We need the piece that joins a mecanum wheel's two rims to its motor shaft. Measure along the axle from the wheel's middle plane, outward positive.

The plastic shaft is 5.4 mm round with two flats 3.7 mm apart. It comes from the inboard side and ends at -12, with a pilot hole in its end for a 2.2 mm tapping screw, driven from outside. The robot's wall is at -19.5. The motor stalls at 0.09 N m.

The rims' inner faces stand 2 mm apart, at ±1, and are drawn together by three 2.2 mm screws on a radius of 16.6. Each rim's bore is 28.7 mm at that face and narrows to 28.4 mm at 9.9 mm from the middle. The rollers sweep everything beyond a radius of 20 mm. The wheel's outer face is at +14.

Indoor use, frequent wheel changes. 8,000 a year.

The piece has to join two rims and pass 0.09 N m from a small flatted shaft. At 8,000 a year, one ABS moulding does both.

A 2 mm flange, 37.2 mm across, lies between the rims and takes their three screws. A drum of 28.3 mm, tapering to 28, centres the outer rim with about 0.2 mm of air all round; the screws place the inner one.

Inboard, a boss reaches to -18.5, 1 mm short of the robot's wall. Its socket is 6.5 mm deep and 0.12 mm larger than the shaft. At stall each flat carries about 34 N on 13 mm², under 3 MPa on average. A 2 mm floor at the shaft's end takes the screw's head, and the open centre lets a driver reach it.

A solid drum would sink as it cools, so nine pockets run down to the flange and leave nine spokes. The mould parts at the flange, and drum and boss taper away from it.

The model, in build123d:

```python
"""Wheel centre."""

import math
from collections import namedtuple
from build123d import *

CUT = Mode.SUBTRACT
SHEET = 1.5
DRAFT = 1.0
SMALL_CLEAR = 2.5
TRACK = 141
ROLLERS = 9
DRUM_R, DRUM_TOP, DRUM_FLANGE, SOCKET_END = 14, 9.6, 2, -18.5
RIM_SCREW_R, RIM_SCREWS = 16.6, 3
TT_SHAFT, TT_FLATS, TT_SHAFT_L = 5.4, 3.7, 9
CHASSIS_X = 51
Eye = namedtuple("Eye", "u v r")  # a round end of an outline: its centre and radius


def round_eye(before, eye, after):
    """The two rounded corners that lead an outline round an eye, along its tangents."""
    angles = []
    for other, way in ((before, 1), (after, -1)):
        du, dv = other[0] - eye.u, other[1] - eye.v
        angles.append(math.atan2(dv, du) + way * math.acos(eye.r / math.hypot(du, dv)))
    quarter = (angles[1] - angles[0]) % math.tau / 4
    far = eye.r / math.cos(quarter)
    return [(eye.u + far * math.cos(a), eye.v + far * math.sin(a), eye.r) for a in (angles[0] + quarter, angles[0] + 3 * quarter)]


def outline(*corners):
    """A face through corners (u, v) or (u, v, radius), and round eyes."""
    if sum(a[0] * b[1] - b[0] * a[1] for a, b in zip(corners, corners[1:] + corners[:1])) < 0:
        corners = corners[::-1]
    corners = [c for a, b, d in zip(corners[-1:] + corners, corners, corners[1:] + corners[:1]) for c in (round_eye(a, b, d) if isinstance(b, Eye) else [b])]
    points, turns = [Vector(c[0], c[1]) for c in corners], []
    for k, (corner, p) in enumerate(zip(corners, points)):
        radius = corner[2] if len(corner) > 2 else 0
        back, on = (points[k - 1] - p).normalized(), (points[(k + 1) % len(points)] - p).normalized()
        half = math.radians(back.get_angle(on)) / 2
        setback = radius / math.tan(half)
        turns.append((p + back * setback, p + (back + on).normalized() * radius * (1 / math.sin(half) - 1), p + on * setback) if radius else (p,))
    edges = []
    for turn, following in zip(turns, turns[1:] + turns[:1]):
        if len(turn) > 1:
            edges.append(Edge.make_three_point_arc(*turn))
        if (following[0] - turn[-1]).length > 1e-6:
            edges.append(Edge.make_line(turn[-1], following[0]))
    return Face(Wire(edges))


def rect(u0, v0, u1, v1, radius=0):
    return outline((u0, v0, radius), (u1, v0, radius), (u1, v1, radius), (u0, v1, radius))


def pattern(face, centres):
    return Sketch([Pos(*tuple(c)[:2]) * face for c in centres])


def disc(d, centre=(0, 0)):
    return Pos(*tuple(centre)[:2]) * Face(Wire.make_circle(d / 2))


def discs(d, centres):
    return pattern(disc(d), centres)


def polar(radius, angle):
    return radius * math.cos(math.radians(angle)), radius * math.sin(math.radians(angle))


def level(z):
    """The plane at height z; a sketch on it is (x, y)."""
    return Plane.XY.offset(z)


def round_wheel(shape, count=ROLLERS):
    return [shape.rotate(Axis.Z, k * 360 / count) for k in range(count)]


RIM_SCREW_HOLES = [polar(RIM_SCREW_R, k * 360 / RIM_SCREWS) for k in range(RIM_SCREWS)]
SOCKET_FLOOR = CHASSIS_X - SHEET + TT_SHAFT_L - TRACK / 2


def double_d(d, flats):
    return (disc(d) & rect(-d, -flats / 2, d, flats / 2)).faces()[0]


seat, crown = DRUM_FLANGE / 2, DRUM_TOP + 1.8
with BuildPart() as centre:
    revolve(Plane.XZ * outline((0, SOCKET_END), (4.5, SOCKET_END), (4.8, -seat), (18.6, -seat), (18.6, seat), (DRUM_R + 0.15, seat), (DRUM_R, DRUM_TOP, 0.6), (8, crown, 20), (0, crown)))
    with BuildPart(mode=Mode.PRIVATE) as pocket:
        extrude(level(crown) * outline(Eye(6.5, 0, 1.3), (12.9, -3, 0.6), (12.9, 3, 0.6)), seat - crown, taper=DRAFT)
    add(round_wheel(pocket.part), mode=CUT)
    revolve(Plane.XZ * outline((0, SOCKET_FLOOR + 2), (2.7, SOCKET_FLOOR + 2), (3.0, -seat), (3.8, crown), (0, crown)), mode=CUT)
    extrude(level(SOCKET_END) * double_d(TT_SHAFT + 0.12, TT_FLATS + 0.12), SOCKET_FLOOR - SOCKET_END, mode=CUT)  # for the TT shaft
    extrude(level(SOCKET_END) * disc(TT_SHAFT + 0.8), 0.4, taper=44, mode=CUT)
    Hole(SMALL_CLEAR / 2)
    extrude(discs(SMALL_CLEAR, RIM_SCREW_HOLES), seat, both=True, mode=CUT)

result = centre.part
```
